In its wheeled steel cradle, an underwater vehicle of 180 kg stands on two skids, and each skid needs a beam under it. That makes 24 beams a year.

Datum: the axis of the upright that carries the beam, at its top. The upright is a 45 mm round tube. A round cross bar of 40 mm, its top at the same height, lies 480 mm aft. Both have 2 mm walls and are welded in.

The skid is 40 mm wide. Its flat underside is 85 mm above the datum and runs from 190 mm ahead to 475 mm aft; a 5 mm rubber pad goes between. The vehicle's centre of gravity is 14 mm ahead of the upright. People reach under the bow, so nothing may stand more than 150 mm ahead of the datum.

Rolling over sills doubles the weight: 1.8 kN per beam. The cradle is used wet, outdoors, and is painted when finished.

The height between supports and pad is 80 mm, so a stock box tube of 50 × 80 × 2 mm in S235 fills it without packing. Its 50 mm width leaves 5 mm on each side of the skid. The 2 mm wall matches the tubes it is welded to.

It is sawn to 660 mm: 135 mm ahead of the upright and 45 mm past the cross bar. The front overhang matters most, because the centre of gravity is ahead of the upright. It carries the support about 120 mm beyond that point, less the pad's end margin, and stays within the 150 mm.

If the whole 1.8 kN came on the front end, the moment would be 243 N m. On 10,860 mm³ that is 22 MPa, so strength does not decide the size. There are no holes; the top stays flat for the pad.

CAD program (build123d, mm):

```python
"""Cradle bearer. y runs aft, and z up from the tube's mid-height; the datum, on the upright's axis at its top, is at y = 925, z = -40."""

from math import radians, tan
from build123d import *

CRADLE_WALL = 2
BEARER = (50, 80)
BEARER_SPAN = (790, 1450)


def drill(bores):
    """Cuts the holes from the part being built."""
    tools = []
    for b in bores:
        r, top = b.d / 2, (b.tap or b.d) / 2
        side = [(b.sink / 2, 0), (top, top - b.sink / 2)] if b.sink else [(top, 0)]
        side += [(top, -b.tap_depth), (r, -b.tap_depth)] if b.tap else []
        outline = Wire.make_polygon([(x, 0, z) for x, z in [(0, 0), *side, (r, -b.depth), (0, -b.depth - r * tan(radians(31)))]])
        tools.append(b.seat() * Solid.revolve(Face(outline), 360, Axis.Z))
    add(tools, mode=Mode.SUBTRACT)


def across(y):
    """A sketch plane with x to port and its y up, which extrudes forward from y."""
    return Plane.XZ.offset(-y)


def box_tube(width, height, wall, span, holes=()):
    """A rectangular tube along y."""
    with BuildPart() as tube:
        with BuildSketch(across(span[1])):
            RectangleRounded(width, height, 2 * wall)
            RectangleRounded(width - 2 * wall, height - 2 * wall, wall, mode=Mode.SUBTRACT)
        extrude(amount=span[1] - span[0])
        if holes:
            drill(holes)
    return tube.part


result = box_tube(*BEARER, CRADLE_WALL, BEARER_SPAN)
```
